Design the disc that turns a cleaning ring under a window robot. Heights in mm from the glass, radii from the axis.

- Steel hub, to be built into the disc: hexagon 14.5 across flats, corners rounded to 16, from 10.3 to 16.5; round parts 11.2 across reach from 8 to 20.5.
- Cleaning ring: bears on the disc from below at height 14, radius 52.2 to 53.8. Six spring arms, 12 wide and 1.5 thick, inner face at radius 48, rise past it; their barbs point inwards by 0.6 and catch at height 16.
- A rubber lip rubs on the upper side, height 16, at radius 55.
- Air must pass freely inside radius 43.
- Loads: 39 N upwards from the ring for hours, 2 N m of torque.
- 70 rpm, wet.
- 100,000 a year.

Hours of steady load, a rubbing lip and water point to acetal: it slides well and takes up little water. It is moulded straight over the hub, whose hexagon carries the torque. The boss is 20 mm across, leaves 2 mm of plastic at the hexagon's corners and covers its ends by 1.5 mm.

The plate is 2 mm thick and 114 mm across. Six spokes 8 mm wide leave large windows for the air. Each carries 6.5 N, at a lever of 38 mm to the windows' inner edge, or 247 N mm. A flat spoke would see 46 MPa there, too much for a lasting load. A rib 1.5 mm thick and 5.2 mm deep under each brings that to about 14 MPa.

Six slots take the ring's arms, with chamfers of 0.7 mm below. A round rib with a conical outside leads the barbs to them. The rim beyond the slots stays smooth for the lip.

The part in build123d (millimetres):

```python
"""Drive disc."""

import math
from build123d import *

def polar(r, angle):
    return r * math.cos(math.radians(angle)), r * math.sin(math.radians(angle))


WALL = 2
RIB = 1.4
DRAFT = 1
RING_SEAT_R = 52
SNAPS = 6
SNAP_R = 48
SNAP_W = 12
SNAP_T = 1.5
BARB = 0.6
SLOT_LEAD = 0.7
DISC_R, DISC_Z, DISC_TOP, SPOKES, SPOKE_W, WINDOW_R = 57, 14, 16, 6, 8, (15, 43)
HUB_Z = 8
HUB_NOSE_D = 11.2
HUB_FLATS = 14.5
HUB_CORNERS = 16
HUB_HEX = (10.3, 16.5)
DISC_BOSS_D = 20
BEARING_Z = (20.5, 38)
CUT = Mode.SUBTRACT


def outline(*points, plane=Plane.XY):
    """A closed outline through (u, v) or (u, v, corner radius)."""
    with BuildSketch(plane) as sketch:
        with BuildLine():
            Polyline([p[:2] for p in points], close=True)
        make_face()
        for u, v, radius in (p for p in points if len(p) == 3):
            fillet(sketch.vertices().sort_by_distance((u, v, 0))[0], radius)
    return sketch.sketch


def profile(*points):
    """A half section through (radius, height)."""
    return outline(*points, plane=Plane.XZ)


def bars(lines, width=RIB):
    """Round-ended bars, each from one point to another."""
    with BuildSketch() as sketch:
        for a, b in lines:
            with Locations(((a[0] + b[0]) / 2, (a[1] + b[1]) / 2)):
                SlotCenterToCenter(math.dist(a, b), width, rotation=math.degrees(math.atan2(b[1] - a[1], b[0] - a[0])))
    return sketch.sketch


def hexagon(flats, corners):
    """A hexagon whose corners are turned off."""
    with BuildSketch() as sketch:
        RegularPolygon(flats / 2, 6, major_radius=False)
        Circle(corners / 2, mode=Mode.INTERSECT)
    return sketch.sketch


def prism(sketch, z0, z1, draft=DRAFT, mode=Mode.ADD):
    """The sketch at z0, drawn to z1; it narrows on the way by the draft."""
    faces = [Pos(0, 0, z0) * (f if f.normal_at().Z * (z1 - z0) > 0 else -f) for f in sketch.faces()]
    extrude(faces, amount=abs(z1 - z0), taper=draft, mode=mode)


def from_axis(edge):
    return math.hypot(edge.center().X, edge.center().Y)


def turned(*points, at=(0, 0), mode=Mode.ADD):
    """A half section revolved about an upright axis."""
    revolve(Pos(*at) * profile(*points), Axis((*at, 0), (0, 0, 1)), mode=mode)


def hub_hexagon():
    return hexagon(HUB_FLATS, HUB_CORNERS)


def hub_body():
    top, r = BEARING_Z[0], HUB_NOSE_D / 2
    with BuildPart() as body:
        turned((0, HUB_Z), (r, HUB_Z), (r, top - 0.2), (r - 0.2, top - 0.2), (r - 0.25, top), (0, top))
        prism(hub_hexagon(), *HUB_HEX, 0)
    return body.part


spokes = [360 * (k + 0.5) / SPOKES for k in range(SPOKES)]
boss, low, high, rib, cone = DISC_BOSS_D / 2, HUB_HEX[0] - 1.5, HUB_HEX[1] + 1.5, WINDOW_R[1] + 1.6, SNAP_R - BARB - 0.3
with BuildPart() as disc:
    # The rib's cone leads the ring's barbs to their circle
    turned((0, low), (boss - 0.2, low), (boss, DISC_Z), (rib, DISC_Z), (rib + 0.1, low + 1.2), (rib + 1, low + 1.2), (cone, DISC_Z),
           (DISC_R, DISC_Z), (DISC_R, DISC_TOP), (boss, DISC_TOP), (boss - 0.1, high), (0, high))
    with BuildSketch(Plane.XY.offset(DISC_Z)) as windows:
        Circle(WINDOW_R[1])
        Circle(WINDOW_R[0], mode=CUT)
        add(bars([(polar(WINDOW_R[0] - 2, a), polar(DISC_R, a)) for a in spokes], SPOKE_W), mode=CUT)
        fillet(windows.vertices(), 2)
    extrude(amount=WALL, mode=CUT)
    # The spokes' ribs carry the suction's load, and are as deep as the boss
    prism(bars([(polar(boss - 1, a), polar(rib, a)) for a in spokes], 1.5), DISC_Z, low)
    # Six slots take the ring's snaps, each with a lead-in all round
    with BuildSketch(mode=Mode.PRIVATE) as slots:
        Circle(SNAP_R + SNAP_T + BARB + 0.2)
        Circle(SNAP_R - 0.05, mode=CUT)
        with PolarLocations(SNAP_R, SNAPS):
            Rectangle(10, SNAP_W + 0.4, mode=Mode.INTERSECT)
    prism(slots.sketch, DISC_Z, DISC_TOP, 0, CUT)
    mouths = [edge for edge in disc.edges().filter_by_position(Axis.Z, DISC_Z, DISC_Z) if SNAP_R - 0.1 < from_axis(edge) < RING_SEAT_R]
    chamfer(mouths, SLOT_LEAD)
    add(hub_body(), mode=CUT)

result = disc.part
```
